This is the deck of a four-rotor aircraft, to which everything in the body is bolted. Datum: the middle of the board stack, nose towards −y, in mm.

- Above: eight M3 spacer posts at (±15.7, −85.5), (±12, ±36) and (±9.5, 98).
- Below: four flat arms, held by the bolts of the posts at (±12, ±36) and by M3 bolts at (±18.6, ±27) that can be reached only from below. Each arm brings 21 N of lift and 3 N·m of bending.
- Boards: M3 on 30.5 and 20 mm squares at the datum.
- Transmitter centred at (0, 65.25): M2 on a 20 mm square, or M3 on 30.5 mm. A 2.5 x 1 mm tie goes round it at y = 80.5, passing at x = ±15.25.
- Two upright camera plates, 2.5 thick, centred on x = ±10.75, with tabs at y −74 to −67 and −95.5 to −89.
- Three 0.9 mm wires pass down at (0, −53).
- Dry, dusty air; 4,000 a year.

The arms' bending asks for a stiff, light deck, so I rout it from 3 mm carbon-epoxy sheet with the fibres along x and y. The parts list wrongly names phenolic laminate, which is several times softer and won't do here: that entry must be changed to carbon-epoxy sheet before any plate is ordered.

The four arm bolts can't be held from above, so their holes are 4.2 mm and take press nuts. Other M3 holes are 3.2 mm and the M2 ones 2.2 mm. The rear pair of the transmitter's 30.5 mm pattern lies at y = 80.5, x = ±15.25, so the tie passes through those two holes and needs no slots of its own.

The camera plates' tabs sit in slots with 0.05 mm of play a side. A round cutter can't leave square corners, so each slot corner is drilled out at 1.6 mm and the tab goes fully home.

A window 7.6 mm wide ahead of the boards lets the three wires down. The outline follows the bolts, narrowing between the groups of holes and beside the boards.

The part in build123d (millimetres):

```python
"""Lower plate."""

import math
from build123d import *

LOWER_T = 3
CHEEK_T = 2.5
M2_HOLE = 2.2
M3_HOLE = 3.2
NOSE_POST, ARM_POST, TAIL_POST = (15.7, -85.5), (12, 36), (9.5, 98)
ARM_BOLT, PRESS_NUT_HOLE = (18.6, 27), 4.2
STACK_PITCH, SMALL_PITCH = 30.5, 20  # the standard 30.5 and 20 mm board patterns
VTX_Y = 65.25
RELIEF_D = 1.6  # drilled in the corners of the slots for the camera plates' tabs
BAY_W = 19  # micro camera bay
CHEEK_X = BAY_W / 2 + CHEEK_T / 2
TAB_PLAY = 0.05  # a side
LOWER_TABS = [(-74, -67), (-95.5, -89)]
WAIST = [(24.7, -29, 3), (20.4, -19, 3), (20.4, -12.3, 2), (17, -9, 2), (17, 9, 2), (20.4, 12.3, 2), (20.4, 19, 3), (24.7, 29, 3)]
LOWER_HALF = [(7.5, -97.5, 2), (11, -100, 2.5), (17, -95, 10), (20.7, -86, 7), (16.3, -78.5, 3), (18, -44, 4), *WAIST, (18.6, 42, 3), (18.6, 52, 2),
              (15.2, 57, 2), (14.3, 75, 2), (18.8, 78, 2), (18.8, 84, 2), (14.5, 87.5, 2), (13.2, 104, 2), (8, 105, 2), (4.8, 102.5, 2)]
LOWER_WINDOW = [(0, -63, 2), (3.8, -59, 2), (3.8, -48, 2), (0, -44, 2)]


def mirrored(half):
    """The whole outline of a plate that is symmetric about x = 0."""
    return half + [(-x, y, r) for x, y, r in reversed(half) if x]


def pair(x, y):
    return [(-x, y), (x, y)]


def four(x, y, centre=0):
    return pair(x, centre - y) + pair(x, centre + y)


def blends(corners):
    """For each corner: where its radius begins, its middle and where it ends."""
    spots, out = [Vector(*c[:2]) for c in corners], []
    for k, (spot, corner) in enumerate(zip(spots, corners)):
        back, on = (spots[k - 1] - spot).normalized(), (spots[(k + 1) % len(spots)] - spot).normalized()
        half, radius = math.radians(back.get_angle(on)) / 2, corner[2]
        run = radius / math.tan(half)
        out.append((spot + back * run, spot + (back + on).normalized() * (radius / math.sin(half) - radius), spot + on * run))
    return out


def outline(corners, plane=Plane.XY):
    """A sketch of straights and radii through corners (x, y, radius)."""
    arcs = blends([(*c, 0)[:3] for c in corners])
    with BuildSketch(plane) as sketch:
        with BuildLine():
            for k, (start, middle, end) in enumerate(arcs):
                Line(arcs[k - 1][2], start)
                if (end - start).length > 1e-6:
                    ThreePointArc(start, middle, end)
        make_face()
    return plane.from_local_coords(Face(sketch.sketch_local.face().outer_wire()))


def tab_slot(side, tab, over=TAB_PLAY):
    """The four corners of the slot for a camera plate's tab."""
    x, half = side * CHEEK_X, CHEEK_T / 2 + TAB_PLAY
    return [(x - half, tab[0] - over), (x + half, tab[0] - over), (x + half, tab[1] + over), (x - half, tab[1] + over)]


POSTS = pair(*NOSE_POST) + four(*ARM_POST) + pair(*TAIL_POST)
STACK_HOLES = four(STACK_PITCH / 2, STACK_PITCH / 2)
VTX_HOLES = four(SMALL_PITCH / 2, SMALL_PITCH / 2, VTX_Y)
LOWER_SLOTS = [tab_slot(side, tab) for side in (-1, 1) for tab in LOWER_TABS]
LOWER_HOLES = {M3_HOLE: POSTS + STACK_HOLES + four(SMALL_PITCH / 2, SMALL_PITCH / 2) + four(STACK_PITCH / 2, STACK_PITCH / 2, VTX_Y),
               PRESS_NUT_HOLE: four(*ARM_BOLT), M2_HOLE: VTX_HOLES, RELIEF_D: sum(LOWER_SLOTS, [])}
corners = mirrored(LOWER_HALF)
thickness = LOWER_T
holes = LOWER_HOLES
windows = [mirrored(LOWER_WINDOW), *LOWER_SLOTS]

with BuildPart() as part:
    extrude(outline(corners), amount=thickness, dir=(0, 0, 1))
    for window in windows:
        extrude(outline(window), amount=thickness, dir=(0, 0, 1), mode=Mode.SUBTRACT)
    for d, places in holes.items():
        with Locations(*places):
            Hole(d / 2)

result = part.part
```
